- Whip for a 27 MHz toy radio link over 4 m. One serves the car, an identical one the remote: 40,000 a year.
- Each is held by one screw, 2.3 mm thread, with a 5.6 mm ring terminal on top for the lead. Distances are from that screw.
- On the car it starts flat on a deck and must rise upright. A side wall crosses 2 to 5 mm out, with an opening 4 mm high. A moving rubber band crosses up to 12.2 mm out, 2.5 mm above the deck. The deck ends 18.5 mm out.
- On the remote it lies along a wall that ends 18 mm out, then stands off it at a right angle.
- The car's deck is 23.7 mm above the floor; nothing may rise above 150 mm.
- Children will bend it, and it must not present a sharp end.

At 27 MHz a quarter wave is nearly 3 m, so any whip on a toy is far too short, and height is worth having. The mast is 106 mm tall, which ends about 131 mm above the floor.

It is a single bent wire, 0.8 mm stainless steel 304, drawn spring-hard: springy enough for handling, and with no plating to wear off under the terminal. Soft 304 won't do: it would stay bent once the tip is pushed about 10 mm aside.

The eye is 2.6 mm inside, for the 2.3 mm screw, and 4.2 mm outside, so the ring terminal covers it. From there a flat foot runs out 16 mm. On the car that passes under the wall and the band, with 1.7 mm below the band, and puts the mast more than 3 mm outside it while still over the deck. On the remote the same 16 mm stays within the wall.

The tip is curled round 280°, like the eye, so no cut end points outward. All bends share a 1.7 mm radius.

The part in FreeCAD (millimetres):

```python
"""Antenna. The eye lies round the origin, the foot runs to -y and the mast rises along +z, to a tip that is curled like the eye."""

import FreeCAD as App
import Part
from FreeCAD import Vector
from math import acos, cos, degrees, pi, radians, sin

WIRE_D, EYE_R, BEND_R, EYE_ANGLE = 0.8, 1.7, 1.7, 280
NECK_ANGLE = degrees(acos(BEND_R / (EYE_R + BEND_R)))
ANTENNA_FOOT, ANTENNA_H = 16, 106


def polar(radius, angle):
    return (radius * cos(angle), radius * sin(angle))


def on_eye(angle):
    """The point of the eye at this angle from +x."""
    return Vector(*polar(EYE_R, radians(angle)), 0)


def on_neck(angle):
    """The point of the neck that is bent by this angle."""
    centre = Vector(*polar(EYE_R + BEND_R, -radians(NECK_ANGLE)), 0)
    return centre + Vector(*polar(BEND_R, pi - radians(NECK_ANGLE - angle)), 0)


def on_tip(angle):
    """The point of the antenna's tip that is curled by this angle."""
    inward, up = polar(EYE_R, pi - radians(angle))
    return Vector(0, EYE_R - ANTENNA_FOOT + inward, ANTENNA_H - EYE_R + up)


eye_start = EYE_ANGLE - NECK_ANGLE
neck_start = on_eye(-NECK_ANGLE)
foot_start = Vector(0, -(EYE_R + BEND_R) * sin(radians(NECK_ANGLE)), 0)
knee_start = Vector(0, BEND_R - ANTENNA_FOOT, 0)
knee_middle = knee_start + Vector(0, -BEND_R * sin(pi / 4), BEND_R * (1 - cos(pi / 4)))
mast_start = Vector(0, -ANTENNA_FOOT, BEND_R)
mast_end = Vector(0, -ANTENNA_FOOT, ANTENNA_H - EYE_R)

eye = Part.Arc(on_eye(eye_start), on_eye(eye_start - EYE_ANGLE / 2), neck_start)
neck = Part.Arc(neck_start, on_neck(NECK_ANGLE / 2), foot_start)
foot = Part.LineSegment(foot_start, knee_start)
knee = Part.Arc(knee_start, knee_middle, mast_start)
mast = Part.LineSegment(mast_start, mast_end)
tip = Part.Arc(mast_end, on_tip(EYE_ANGLE / 2), on_tip(EYE_ANGLE))
path = Part.Wire([curve.toShape() for curve in (eye, neck, foot, knee, mast, tip)])

along = Vector(*polar(1, radians(eye_start - 90)), 0)
profile = Part.Wire([Part.Circle(on_eye(eye_start), along, WIRE_D / 2).toShape()])

result = path.makePipeShell([profile], True, False)
Part.show(result)
```
